This pad, cured onto an aluminium plate, seals a suction cup to flat, sometimes oily glass and carries the sheet; 1,000 a year.

Datum is the plate's mounting face, z = 0, glass toward -z. The plate's underside is at z = -11. Its rim is 190 mm across up to z = -6, then 180 mm up to z = -3, where the mould shuts.

Openings in the underside:
- centre thread, 17.5 mm mouth
- four counterbores, 12 mm across and 6 deep, on a 37 mm circle, one toward the port. Each holds a loose 9 x 1 mm washer and passes an 8.5 mm screw head.
- vacuum port, 10.4 mm, 53 mm out, with a strainer 1.8 mm proud

At 60 kPa the pad must hold 1,880 N, or 940 N sideways on dry glass, without swinging. No metal may touch the glass. Stay within 255 mm diameter and z = -30.

Holding 1,880 N at 60 kPa takes a sealed circle of 200 mm, so the free lip is 230 mm across, at z = -25. Nitrile stands the oil, and compression moulding cures it straight onto the plate and around its rim.

The lip seals and folds by 10 mm until the sheet rests on half-round ribs 1.5 mm high, over a 2.5 mm skin. The 940 N sideways needs friction of 0.5, to be tested. Rib tops at z = -15 keep the strainer 2.2 mm from the glass.

Ten channels break the ribs and join the grooves that open into the port's pocket. The outermost rib is unbroken but 0.5 mm lower, so vacuum passes over it to the lip.

The lip's root lies behind the rib tops and has a 5 mm blend where it stretches. The tip is 2 mm thick and follows the glass.

Rubber lines the counterbores and narrows from 10 to 8.7 mm, which grips the 9 mm washers.

The part in CadQuery (millimetres):

```python
"""Nitrile pad."""

from math import acos, atan2, cos, hypot, radians, sin, tan
import cadquery as cq

STEP_D = 147                # mounting face
STEP_H = 3
FLANGE_D = 180              # the metal is bare out to here
PLATE_T = 11
RIM_D = 190                 # edge buried in the rubber
RIM_T = 5
RIM_R = 1.5                 # the rubber wraps the rim and flexes round these edges
EDGE = 0.3                  # chamfer on the turned edges
CORNER_R = 0.4              # in the turned inside corners
BOLTS, BOLT_PCD = 4, 37
RECESS_D, RECESS_DEPTH = 12, 6                  # counterbore with a bare metal floor; seal and screw head end flush with the underside
PORT_R = 53
PORT_MOUTH = 10.4
LIP_D = 230
HEIGHT = 25                 # mounting face to free lip
TIP_R = 1
TIP_LAND = 0.3              # straight band at the lip's edge, where the flash is trimmed
SHOULDER_D = 205
SHOULDER_R = 4
BEAD_H = 0.5                # the shoulder stands this much above the flange
CREASE_DEPTH = 10           # where the skirt leaves the shoulder
CREASE_R = 4
ROOT_D = 192                # the sealing cone starts from the floor of the face, so that the sheet seats on the ribs and not on the root
ROOT_R = 5                  # blend on the side of the root that stretches as the lip folds
SKIN = 2.5
RIBS, RIB_FIRST, RIB_PITCH = 15, 28, 4.5        # the outermost rib is unbroken
RIB_R = 1.5                 # half round
OUTER_RIB_H = 1             # stays clear of the seated sheet, so that the vacuum reaches the lip
CHANNELS, CHANNEL_W, CHANNEL_SLOPE = 10, 6.5, 20        # they join every ring groove to the port's pocket
STUD_OPENING = 19
BOLT_POCKET = 10
POCKET_FOOT = 8.7           # the counterbore's rubber lining narrows to this, and keeps the bonded seal in
PORT_POCKET = 18
LINING = 1                  # rubber on the floor of the port's pocket
BLEND = 0.5
FLANGE_Z = -STEP_H
RIM_Z = RIM_T - PLATE_T
FLOOR_Z = -PLATE_T - SKIN
TIP_RING, TIP_Z = LIP_D / 2 - TIP_R, TIP_R - HEIGHT
RIB_RADII = [RIB_FIRST + k * RIB_PITCH for k in range(RIBS)]
BOLT_SPOTS = [(BOLT_PCD / 2 * cos(radians(k * 360 / BOLTS)), BOLT_PCD / 2 * sin(radians(k * 360 / BOLTS))) for k in range(BOLTS)]


def corners(section, *spots):
    """The corners of a section at those spots."""
    return [min(section.Vertices(), key=lambda v: (v.Center() - cq.Vector(x, 0, z)).Length) for x, z in spots]


def turned(section):
    """A section in the XZ plane, revolved about Z."""
    return cq.Workplane("XZ").add(section).toPending().revolve(360, (0, 0), (0, 1))


def plate_outside():
    """The plate's turned outside and its counterbores, before the through holes."""
    section = (
        cq.Workplane("XZ")
        .polyline([(0, 0), (0, -PLATE_T), (RIM_D / 2, -PLATE_T), (RIM_D / 2, RIM_Z), (FLANGE_D / 2, RIM_Z),
                   (FLANGE_D / 2, FLANGE_Z), (STEP_D / 2, FLANGE_Z), (STEP_D / 2, -EDGE), (STEP_D / 2 - EDGE, 0)])
        .close()
        .val()
    )
    section = section.fillet2D(RIM_R, corners(section, (RIM_D / 2, RIM_Z), (RIM_D / 2, -PLATE_T)))
    section = section.fillet2D(CORNER_R, corners(section, (STEP_D / 2, FLANGE_Z), (FLANGE_D / 2, RIM_Z)))
    recesses = (
        cq.Workplane("XY", origin=(0, 0, -PLATE_T))
        .pushPoints(BOLT_SPOTS)
        .circle(RECESS_D / 2)
        .extrude(RECESS_DEPTH)
    )
    return (
        turned(section)
        .cut(recesses)
        .faces("<Z")
        .edges("%CIRCLE")
        .filter(lambda e: round(2 * e.radius(), 3) == RECESS_D)
        .chamfer(EDGE)
    )


def tangent_point(start, centre, r, side):
    """Where a line from start touches the circle r about centre; side 1 keeps the circle on its right."""
    dx, dy = start[0] - centre[0], start[1] - centre[1]
    angle = atan2(dy, dx) - side * acos(r / hypot(dx, dy))
    return centre[0] + r * cos(angle), centre[1] + r * sin(angle)


def pad_outside():
    """The pad as the mould shapes it, with the plate's room still filled."""
    top, shoulder = FLANGE_Z + BEAD_H, SHOULDER_D / 2
    crease, root = (shoulder, -CREASE_DEPTH), (ROOT_D / 2, FLOOR_Z)
    tip_out = tangent_point(crease, (TIP_RING, TIP_Z + TIP_LAND), TIP_R, 1)
    tip_in = tangent_point(root, (TIP_RING, TIP_Z), TIP_R, -1)
    rib_in, rib_out = (RIB_RADII[-1] - RIB_R, FLOOR_Z), (RIB_RADII[-1] + RIB_R, FLOOR_Z)

    # Shoulder, skirt, lip, outer rib and the floor of the face
    section = (
        cq.Workplane("XZ")
        .moveTo(*root)
        .lineTo(*tip_in)
        .tangentArcPoint((TIP_RING + TIP_R, TIP_Z), relative=False)
        .lineTo(TIP_RING + TIP_R, TIP_Z + TIP_LAND)
        .tangentArcPoint(tip_out, relative=False)
        .lineTo(*crease)
        .lineTo(shoulder, top - SHOULDER_R)
        .tangentArcPoint((shoulder - SHOULDER_R, top), relative=False)
        .tangentArcPoint((FLANGE_D / 2, FLANGE_Z), relative=False)
        .lineTo(0, FLANGE_Z)
        .lineTo(0, FLOOR_Z)
        .lineTo(*rib_in)
        .threePointArc((RIB_RADII[-1], FLOOR_Z - OUTER_RIB_H), rib_out)
        .close()
        .val()
    )
    section = section.fillet2D(CREASE_R, corners(section, crease))
    section = section.fillet2D(ROOT_R, corners(section, root))
    section = section.fillet2D(BLEND, corners(section, rib_in, rib_out))
    pad = turned(section)

    # Ring ribs, broken by the radial channels
    ribs = (
        cq.Workplane("XZ")
        .pushPoints([(r, FLOOR_Z) for r in RIB_RADII[:-1]])
        .circle(RIB_R)
        .revolve(360, (0, 0), (0, 1))
    )
    flare = 2 * RIB_R * tan(radians(CHANNEL_SLOPE))
    channel = (
        cq.Workplane("YZ")
        .polyline([(-CHANNEL_W / 2 - flare, FLOOR_Z - 2 * RIB_R), (CHANNEL_W / 2 + flare, FLOOR_Z - 2 * RIB_R),
                   (CHANNEL_W / 2 - flare, FLOOR_Z + 2 * RIB_R), (-CHANNEL_W / 2 + flare, FLOOR_Z + 2 * RIB_R)])
        .close()
        .extrude(ROOT_D / 2)
    )
    for k in range(CHANNELS):
        ribs = ribs.cut(channel.rotate((0, 0, 0), (0, 0, 1), k * 360 / CHANNELS + 90))
    pad = pad.union(ribs)

    # The centre, the port and the four bolt pockets open to the plate
    for spots, d, floor in (([(0, 0)], STUD_OPENING, -PLATE_T),
                            (BOLT_SPOTS, BOLT_POCKET, -PLATE_T),
                            ([(PORT_R, 0)], PORT_POCKET, -PLATE_T - LINING),
                            ([(PORT_R, 0)], PORT_MOUTH, -PLATE_T)):
        pad = pad.cut(cq.Workplane("XY", origin=(0, 0, floor)).pushPoints(spots).circle(d / 2).extrude(-HEIGHT))
    for x, y in BOLT_SPOTS:
        pad = pad.cut(cq.Solid.makeCone(BOLT_POCKET / 2, POCKET_FOOT / 2, RECESS_DEPTH, cq.Vector(x, y, -PLATE_T)))
    mouths = pad.edges("%CIRCLE").filter(lambda e: abs(e.Center().z - FLOOR_Z) < 0.01)
    return mouths.filter(lambda e: round(2 * e.radius(), 3) in (STUD_OPENING, BOLT_POCKET)).fillet(BLEND)


def make_pad():
    return pad_outside().cut(plate_outside())


result = make_pad()
```
